- Job: join a rod end to a forked lever without rattle.
- Fork: 36 mm over its cheeks, 18 between them, 8 mm holes.
- Between the cheeks: a rod-end ball 12 wide with an 8 mm bore, and a 2.95 mm spacer on each side.
- Load: 4,950 N across the pin, in both directions.
- Behind the fork, a fixed face is 18 mm away; the lever swings past it.
- 300 are needed a year.
- It must come out with hand tools when the linkage is serviced.

Rattle is removed by clamping: the pin draws both cheeks onto spacers and ball. It is therefore a fitted bolt, turned from 13 mm hexagon bar so that the head needs no milling.

The shank is 7.97 mm, a close sliding fit. It is 35.5 mm long, 0.5 short of the fork, so a washer bears on the lever and a lock nut can pull the cheeks in. The M6 tail ends 10.5 mm behind the fork, with room to the fixed face.

Bending settles the material. With the load spread over the ball and held at the middle of each cheek, the moment is 2,475 × 10.5 = 26 N m, and the stress 26,000 / 49.7 = 523 MPa. Pre-hardened 42CrMo4 at 30 HRC stands this as a single pull; mild steel would not. But the load reverses, and a turned pin of 30 HRC endures only about 350 MPa in reversed bending, so at full load it would crack in time. The pin is therefore of 42CrMo4 hardened to 44 HRC after turning, with the shank then ground to its 7.97 mm: that endures about 600 MPa, 1.15 times the stress. The wheel can't reach into the corner under the head, and the metal left there would keep the head off the lever, so a groove 2 mm wide and 0.2 deep is turned there first, where the pin hardly bends. Shear is only 50 MPa. A relief groove ends the thread cleanly.

CAD program (CadQuery, mm):

```python
"""Lever pin. A fitted bolt for the rod end's bore of 8, with an M6 tail.
42CrMo4, hardened to 44 HRC after turning; the shank is ground last."""

import math
import cadquery as cq

EDGE = 0.5  # lead-in chamfers and broken edges
PIN_D, PIN_PLAY, PIN_HEAD, PIN_HEAD_H, PIN_SHANK, PIN_THREAD, PIN_RELIEF_R, PIN_RELIEF_W = 8, 0.03, 13, 7, 35.5, 11, 2.3, 2
PIN_NECK_DEPTH, PIN_NECK_W = 0.2, 2  # under the head, where the grinding wheel runs out

PIN_R = (PIN_D - PIN_PLAY) / 2

pin = (
    cq.Workplane("XY")
    .polygon(6, PIN_HEAD / math.cos(math.pi / 6))
    .extrude(PIN_HEAD_H)
    # neck
    .faces("<Z").workplane()
    .circle(PIN_R - PIN_NECK_DEPTH)
    .extrude(PIN_NECK_W)
    # shank
    .faces("<Z").workplane()
    .circle(PIN_R)
    .extrude(PIN_SHANK - PIN_NECK_W)
    .faces("<Z").edges().chamfer(EDGE)
    # thread relief
    .faces("<Z").workplane()
    .circle(PIN_RELIEF_R)
    .extrude(PIN_RELIEF_W)
    # M6 tail
    .faces("<Z").workplane()
    .circle(3)
    .extrude(PIN_THREAD - PIN_RELIEF_W)
    .faces("<Z").edges().chamfer(0.7)
)

result = pin
```
